A cutting machine recognises each of its tools by a barcode. This piece carries the code around the tool's round steel shank.

- Seat: a turned recess, floor diameter 24.3 mm, 8 mm wide.
- The steel on both sides is 24.987 mm in diameter and slides into a 25 mm bore. The piece must not touch that bore.
- The code is 6 mm high and must read from the front and both sides; the rear is free for a joint.
- It must resist oil mist and handling, and stay on without screws.
- 400 a year.

The recess is only 0.34 mm deep, so a film is the natural answer. Black self-adhesive polyester, 0.2 mm thick, comes to 24.7 mm in diameter and stays 0.14 mm below the steel. Polyester also stands oil.

The program draws only the plain film. The code is printed on it in white before the strip is cut, and a clear polyester laminate keeps oil and fingers off the print. The adhesive is an acrylic one, which stands oil mist too. Film, laminate and adhesive together make up the 0.2 mm.

The strip is 7 mm wide. That holds the 6 mm code and leaves 0.5 mm to each edge of the recess, so it can be laid by hand without riding up a wall.

It wraps 358 degrees. The ends meet at the rear with a gap of about 0.4 mm, because an overlap would be 0.4 mm thick and stand above the steel.

A simple steel-rule die cuts the flat strip, which is then wound into the recess.

CAD program (build123d, mm):

```python
"""Band. The film that carries the barcode by which the cutter knows the tool; its ends meet at the back."""

from collections import namedtuple
from build123d import *

Groove = namedtuple("Groove", "mouth_d root_d z0 z1")
LAND_D = 25 - 0.013
BAND_RECESS = Groove(LAND_D, 24.3, 40.5, 48.5)
BAND_W, BAND_T, BAND_WRAP = 7, 0.2, 358

with BuildPart() as band:
    with BuildSketch(Plane.YZ):
        with Locations((BAND_RECESS.root_d / 2, 0)):
            Rectangle(BAND_T, BAND_W, align=(Align.MIN, Align.CENTER))
    revolve(axis=Axis.Z, revolution_arc=BAND_WRAP)

result = band.part
```
